A cam follower's stud is thinner than the hole it mounts in. The part wanted fills that space and lets a fitter shift the wheel toward its track by turning the stud, before a nut locks everything.

Datum: the frame's front face, against which the follower's end plate also bears; depths run into the frame.

- Frame: steel, reamed hole 22.250 to 22.275 mm, 19.0 mm thick or more. The part must slide in and turn by hand tool.
- Stud: shank 17.04 mm, ground, from 0.9 to 15.1 deep; it flares to 17.32 at the datum. Beyond 16.1 it is a 15.9 mm thread. The part goes on from the thread end and turns with the stud.
- Wheel travel: at least 1.3 mm.
- The nut's washer must clamp the frame, not this part.
- Radial load: 24.7 kN, 11.9 mm in front of the datum.
- Indoors, oiled. 20,000 a year.

Half a turn moves the wheel by twice the eccentricity, so a bore 0.76 mm off centre gives 1.52 mm. Behind the flare, the thinnest wall is then 1.8 mm.

With no help from the end plate, the overhung load presses hardest at the front of the bore. Over 14.1 mm of grip that is 103 MPa direct plus about 870 from the moment, some 970 MPa in all. Mild steel would yield. So would 42CrMo4 as sold, at about 30 HRC: it yields near 800 MPa by my estimate, 170 too little. The bar must therefore be hardened and tempered to about 40 HRC before it is turned, which lifts the yield to near 1100 MPa, again by my estimate; the peak load is still to be tested. Carbide tools cut it at that hardness, and no later heat treatment distorts the thin side.

The part is turned from bar, bored off centre and ground outside. The bore is 17.00 mm, 0.04 tight on the shank. That fit swells the outside by about 0.03, so it is ground to 22.195 and ends near 22.225, which slides in the hole.

A length of 18.54 mm keeps it at least 0.46 short of the frame's rear face. A 1 mm flare at the front of the bore leads it onto the shank and clears the stud's swelling root; 0.3 mm chamfers lead it into the frame.

CAD program (OpenSCAD, mm):

```openscad
// Eccentric bushing. About its bore, thick side toward +x; the face at z = 0 meets the end plate.

$fn = 96;
eps = 0.01;

inch = 25.4;
edge = 0.3;  // small edge breaks
lead_angle = 30;  // of the flare at the front of the bore, from the axis
slope = tan(lead_angle);
frame_t = 0.75 * inch;
bush_short = 0.02 * inch;  // it ends inside the frame, so that the nut clamps the frame and locks the setting
bush_d = 7 / 8 * inch;
bush_l = frame_t - bush_short;
eccentricity = 0.03 * inch;
bush_swell = 0.03;  // it is ground so much under size, and the press fit brings it up to 7/8 inch
bush_bore = 17;
bush_lead = 1;

module body() {
    r = (bush_d - bush_swell) / 2;
    rotate_extrude()
        polygon([
            [0, 0], [r - edge, 0], [r, -edge],
            [r, edge - bush_l], [r - edge, -bush_l], [0, -bush_l]
        ]);
}

module bore() {
    r = bush_bore / 2;
    rotate_extrude()
        polygon([
            [0, eps], [r + bush_lead * slope, eps], [r + bush_lead * slope, 0], [r, -bush_lead],
            [r, edge - bush_l], [r + edge, -bush_l], [r + edge, -bush_l - eps], [0, -bush_l - eps]
        ]);
}

module bushing() {
    difference() {
        translate([eccentricity, 0, 0]) body();
        bore();
    }
}

bushing();
```
